A thin plastic flap closes the inlet of a pool robot's filter tray whenever the robot stops. The flap barely floats by itself, so this part has to lift it.

- It must add at least 0.8 g of buoyancy for a whole season under water.
- It sits in a pocket on the flap's after face: 99 × 4 mm, 3 mm deep, corner radius 1 mm.
- Nothing may stand proud of the pocket, since leaves slide over it.
- It must stay in by itself, without glue, while the flap swings through 80°.
- Chlorinated water; 30,000 a year.

The pocket holds 99 × 4 × 3 mm, or 1.2 cm³. Filled with something of almost no weight, it lifts about 1.1 g, a third more than the 0.8 g asked. Closed-cell foam keeps its lift because water can't soak in.

To hold it without glue I make the strip 100 × 5 mm, half a millimetre larger than the pocket on every side. Squeezed in, it grips along its whole edge. Its thickness is 2.5 mm, half a millimetre less than the pocket's depth, because foam that is squeezed a fifth narrower swells by 5 to 10% in thickness. A strip of 3 mm would stand 0.15 to 0.3 mm proud, where leaves can catch; this one swells to 2.75 mm at most and stays under the rim. Its 99 × 4 × 2.5 mm, or 1.0 cm³, still lifts about 0.9 g.

The corners have a radius of 1.5 mm and tuck in easily. A plain outline in sheet of even thickness is a job for a steel-rule die.

CAD program (build123d, mm):

```python
"""Flap float. Closed-cell foam, squeezed into the pocket on the flap's after face."""

import math
from build123d import *

FLOAT_SIZE = (100, 5, 2.5)  # the pocket is 3 deep, which leaves room for the squeezed foam to swell


def both_sides(half):
    """A whole outline from its right half."""
    return [*half, *[(-p[0], *p[1:]) for p in reversed(half)]]


def rounded(corners, grow=0.0):
    """The face inside anticlockwise corners (x, y, radius), grown all round."""
    arcs = []
    for k, (x, y, r) in enumerate(corners):
        here = Vector(x, y)
        come, go = (here - Vector(corners[k - 1][:2])).normalized(), (Vector(corners[(k + 1) % len(corners)][:2]) - here).normalized()
        turn = math.atan2(come.cross(go).Z, come.dot(go))
        way = math.copysign(1, turn)
        outs = [Vector(v.Y, -v.X) * way for v in (come, (come + go).normalized(), go)]
        centre = here - outs[1] * (r / math.cos(turn / 2))
        arcs.append([centre + out * (r + way * grow) for out in outs])
    return Face(Wire([edge for k, arc in enumerate(arcs) for edge in (Edge.make_line(arcs[k - 1][2], arc[0]), Edge.make_three_point_arc(*arc))]))


def oblong(w, h, r, x=0.0, y=0.0):
    return both_sides([(w / 2, -h / 2, r), (w / 2, h / 2, r)]) if not (x or y) else [(x + a, y + b, c) for a, b, c in oblong(w, h, r)]


FLOAT_STRIP = oblong(*FLOAT_SIZE[:2], 1.5)

with BuildPart() as strip:
    extrude(rounded(FLOAT_STRIP), amount=FLOAT_SIZE[2])

result = strip.part
```
